This fairing joins an underwater vehicle's round hull to its stern, which carries the propeller. Measure aft from the rear closure's flange, and up from the hull axis.

The hull is 240 mm across. The closure offers a spigot of 231.6 mm, 18 long, with M4 threads at 10 aft: one on each side, and one 45° below each of those. The stern begins at 114 aft, where it is 208 wide and reaches from -117 to +122, with a 5 mm wall; the two are joined for good.

Nine leads rise from the closure into the wing, whose underside is at +125. They stand between 70 and 105 aft, within 26 of the centre line, and stay in place while the tail slides on from behind. The propeller pushes with about 26 N. The space inside must flood and drain. Seawater, sun, two a year.

The shape runs from a circle to a fuller oval within 114 mm, and only two are needed a year. Powder-printed PA12 gives that shape without a mould, and paint protects it from the sun.

At the front a 232 mm bore slips over the closure's spigot, leaving a 4 mm wall for four countersunk M4 screws. Behind it the wall is 5 mm, and it thickens inwards to 8.5 mm at the stern. That leaves material for a tongue 14 mm long and 3.25 mm thick, which enters the stern with a 0.25 mm gap for adhesive. The outside stays flush across the joint.

The leads can't be threaded through a closed hole as the tail slides on. The roof therefore has a slot 64 mm wide, open at the front and ending 108 mm aft, just behind the last lead. A 10 mm hole underneath floods and drains the space.

CAD program (FreeCAD, mm):

```python
"""Tail cone. x runs aft from the vehicle's nose, y to starboard, z up from the floor: the aft face of the closure's flange is at x = 1176, and the hull axis at z = 180."""

import math
import FreeCAD as App
import Part
from FreeCAD import Vector

HULL_D, AXIS_Z = 240, 180
RING_X, RING_W = 156, 12
TUBE_X = RING_X + RING_W
TUBE_L = 996
TUBE_END = TUBE_X + TUBE_L
SKIRT_L = 18
FAIRING_WALL = 4
SKIRT_SCREW_AT = 10
TAIL_ANGLES = (0, 180, 225, 315)  # the screws of rear closure and tail lie clear of the wing
CABLE_DROP_X, CABLE_DROP = 1262, (52, 64)
TAIL_SLOT_L = 122
TAIL_X, TAIL_JOINT_X, TAIL_LAP, TAIL_WALL = TUBE_END + RING_W, 1290, 14, 5
TAIL = [(TAIL_X, 120, 60, 300, 2), (1200, 120, 60, 300, 2), (1245, 115, 61, 301, 2.05), (1290, 104, 63, 302, 2.15), (1350, 82, 66, 303, 2.3),
        (1410, 56, 70, 303.5, 2.6), (1460, 32, 73, 303.5, 2.9), (1490, 17, 76, 303, 3), (1525, 9, 82, 300, 3)]  # x, half width, bottom, top, fullness
AFT = Vector(1, 0, 0)
UP = Vector(0, 0, 1)
CLEAR = {3: 3.4, 4: 4.5, 5: 5.5, 6: 6.6, 8: 9}
SINK = {3: 6.9, 4: 9.2, 5: 11.6}  # for ISO 10642 heads


def sin(degrees):
    return math.sin(math.radians(degrees))


def cos(degrees):
    return math.cos(math.radians(degrees))


def sunk_hole(at, along, m, depth):
    """The tool for a countersunk clearance hole."""
    r, lead = CLEAR[m] / 2, 0.5
    sink_depth = SINK[m] / 2 - r
    mouth = Part.makeCone(SINK[m] / 2 + lead, r, sink_depth + lead, at - along * lead, along)
    return mouth.fuse(Part.makeCylinder(r, depth - sink_depth, at + along * sink_depth, along))


def superellipse(x, half, z0, z1, n):
    """A closed outline across x; n is 2 for an ellipse, and more for a fuller one."""
    power = lambda v: math.copysign(abs(v) ** (2 / n), v) if abs(v) > 1e-9 else 0
    fine = [Vector(x, half * power(sin(k / 2)), (z0 + z1) / 2 - (z1 - z0) / 2 * power(cos(k / 2))) for k in range(721)]
    run = [0]
    for a, b in zip(fine, fine[1:]):
        run.append(run[-1] + (b - a).Length)
    points = []
    for k in range(40):
        s = run[-1] * k / 40
        i = sum(r <= s for r in run) - 1
        points.append(fine[i] + (fine[i + 1] - fine[i]) * ((s - run[i]) / (run[i + 1] - run[i])))
    curve = Part.BSplineCurve()
    curve.interpolate(Points=points, PeriodicFlag=True, Parameters=[float(k) for k in range(41)])
    return Part.Wire([curve.toShape()])


def between(rows, x):
    """The row at x, on curves that pass through the given rows and never overshoot them."""
    rates = [[(v - u) / (b[0] - a[0]) for u, v in zip(a, b)] for a, b in zip(rows, rows[1:])]
    slopes = [rates[0], *([2 * p * q / (p + q) if p * q > 0 else 0 for p, q in zip(a, b)] for a, b in zip(rates, rates[1:])), rates[-1]]
    k = min(max(sum(r[0] <= x for r in rows) - 1, 0), len(rows) - 2)
    h = rows[k + 1][0] - rows[k][0]
    t = (x - rows[k][0]) / h
    return [(1 + 2 * t) * (1 - t) ** 2 * a + t * (1 - t) ** 2 * h * p + t * t * (3 - 2 * t) * b + t * t * (t - 1) * h * q for a, b, p, q in zip(rows[k], rows[k + 1], slopes[k], slopes[k + 1])]


def steps(a, b, count):
    return [a + (b - a) * k / count for k in range(count + 1)]


def tail_loft(x0, x1, wall=lambda x: 0):
    sections = []
    for x in steps(x0, x1, max(round((x1 - x0) / 14), 3)):
        (_, half, z0, z1, n), lean = between(TAIL, x), between(TAIL, x + 1)[1] - between(TAIL, x)[1]
        sections.append(superellipse(x, half - wall(x) * math.hypot(1, lean), z0 + wall(x), z1 - wall(x), n))
    return Part.makeLoft(sections, True, False, False, 8)


thickening = [(TAIL_X - 1, TAIL_WALL), (TAIL_JOINT_X - 45, TAIL_WALL), (TAIL_JOINT_X - 10, TAIL_WALL + 3.5), (TAIL_JOINT_X + 20, TAIL_WALL + 3.5)]
cone = tail_loft(TAIL_X, TAIL_JOINT_X)
cone = cone.fuse(tail_loft(TAIL_JOINT_X - 6, TAIL_JOINT_X + TAIL_LAP, lambda x: TAIL_WALL + 0.25))
cone = cone.cut(tail_loft(TAIL_X - 1, TAIL_JOINT_X + TAIL_LAP + 1, lambda x: between(thickening, x)[1]))
cone = cone.cut(Part.makeCylinder(HULL_D / 2 - FAIRING_WALL, SKIRT_L + 1, Vector(TAIL_X, 0, AXIS_Z), AFT))

# open to the front, so that the tail slides on past the leads
slot = Part.makeBox(TAIL_SLOT_L, CABLE_DROP[1], 40, Vector(CABLE_DROP_X - 4 + CABLE_DROP[0] / 2 - TAIL_SLOT_L, -CABLE_DROP[1] / 2, 270))
slot = slot.makeFillet(8, [e for e in slot.Edges if e.BoundBox.ZLength > 39])
cone = cone.cut(slot)

for a in TAIL_ANGLES:
    at = Vector(TAIL_X + SKIRT_SCREW_AT, HULL_D / 2 * cos(a), AXIS_Z + HULL_D / 2 * sin(a))
    cone = cone.cut(sunk_hole(at, Vector(0, -cos(a), -sin(a)), 4, 6))
cone = cone.cut(Part.makeCylinder(5, 16, Vector(1225, 0, 55), UP))  # the tail floods

result = cone
Part.show(result)
```
